Different screwdrivers need different mounting heights on the same vertical slide. Design the plate between slide and tool base.

Datum: middle of the plate's lower edge, on the slide's mounting face.

- The slide offers two pads on this face, from x = ±36.5 to ±50, which can be tapped M4 between z = 4 and 84.
- A fixed cover between the pads stands 1 mm behind this face.
- The tool base is 76 mm wide and has four M4 screws at x = ±33, in two rows 19 mm apart. A groove for a 6 mm key, 2.5 mm deep, runs down its back.
- Height must be adjustable in steps under 10 mm, and the tool must stay plumb at each.
- The tool weighs up to 5 kg, about 70 mm ahead of this face.
- 300 plates a year.

Steps under 10 mm suggest a ladder of threads: ten rows of M4 at 9.5 mm pitch. The base's rows are 19 mm apart, exactly two steps, so it fits at each height.

Screws in clearance holes would let the tool lean. I therefore mill a keyway 4 mm deep up the middle for a 6 x 6 x 70 key, which stands out 2 mm and guides the base. The keyway is 0.03 mm tight, so the key stays in place.

The plate is 6061, 100 x 104 x 8 mm. Eight millimetres leaves 4 mm behind the keyway and a full thread for the tool's screws. Six M4 screws in counterbores hold it to the pads, outside the ladder, so the base never covers them. Their holes have clearance too and would let the plate itself lean by a quarter of a degree, so the key is set true to the slide's travel with a dial gauge before they are tightened. The back is flat and runs 1 mm ahead of the fixed cover. Ladder and keyway are cut in one clamping, front up.

CAD program (FreeCAD, mm):

```python
"""Z plate. Its front, for the tool base, lies on y = 0; its back, on the slide's mounting face, lies on y = 8."""

import FreeCAD as App
import Part
from FreeCAD import Vector

DOWEL_GRIP = 0.03  # the keyway is cut so much under the key's size
PLATE = (100, 8, 104)
PLATE_SCREW_X, PLATE_SCREW_Z, LADDER_X, LADDER_Z, LADDER_PITCH, LADDER_COUNT = 45, (10, 43.5, 77), 33, 10, 9.5, 10
TOOL_KEY = (6, 70)
TOOL_KEY_Z = 39
TOOL_KEY_OUT = 2
Y = Vector(0, 1, 0)
CLEARANCE = {3: 3.4, 4: 4.5, 5: 5.5, 6: 6.6}
COUNTERBORE = {3: 6.2, 4: 7.6, 5: 9.5}


def pair(half, middle=0):
    return (middle - half, middle + half)


def grid(x, y, z):
    """All points with these coordinates; each is one number or several."""
    xs, ys, zs = [v if isinstance(v, (tuple, list)) else (v,) for v in (x, y, z)]
    return [Vector(a, b, c) for a in xs for b in ys for c in zs]


def tapped(m, places, way, depth):
    """Tapped holes."""
    return [Part.makeCylinder(m / 2, depth, p, way) for p in places]


def cleared(m, places, way, depth, bored):
    """Clearance holes, counterbored so deep."""
    holes = [Part.makeCylinder(CLEARANCE[m] / 2, depth, p, way) for p in places]
    return holes + [Part.makeCylinder(COUNTERBORE[m] / 2, bored, p, way) for p in places]


PLATE_SCREWS = grid(pair(PLATE_SCREW_X), 0, PLATE_SCREW_Z)


def tool_key(grip=0):
    width, length = (v - grip for v in TOOL_KEY)
    r, y = width / 2, -TOOL_KEY_OUT
    low, high = pair(length / 2 - r, TOOL_KEY_Z)
    a, b = Vector(r, y, low), Vector(r, y, high)
    c, d = Vector(-r, y, high), Vector(-r, y, low)
    wire = Part.Wire([
        Part.LineSegment(a, b).toShape(),
        Part.Arc(b, Vector(0, y, high + r), c).toShape(),
        Part.LineSegment(c, d).toShape(),
        Part.Arc(d, Vector(0, y, low - r), a).toShape(),
    ])
    return Part.Face(wire).extrude(Y * TOOL_KEY[0])


w, t, h = PLATE
plate = Part.makeBox(w, t, h, Vector(-w / 2, 0, 0))
for z, radius in ((0, 1), (h, 4)):
    corners = [e for e in plate.Edges if e.BoundBox.YLength > t / 2 and abs(e.CenterOfMass.z - z) < 0.01]
    plate = plate.makeFillet(radius, corners)

plate = plate.cut(tool_key(DOWEL_GRIP))  # keyway 6 P9
plate = plate.cut(cleared(4, PLATE_SCREWS, Y, t, bored=4.2))
plate = plate.cut(tapped(4, grid(pair(LADDER_X), 0, [LADDER_Z + k * LADDER_PITCH for k in range(LADDER_COUNT)]), Y, t))

result = plate.removeSplitter()
Part.show(result)
```
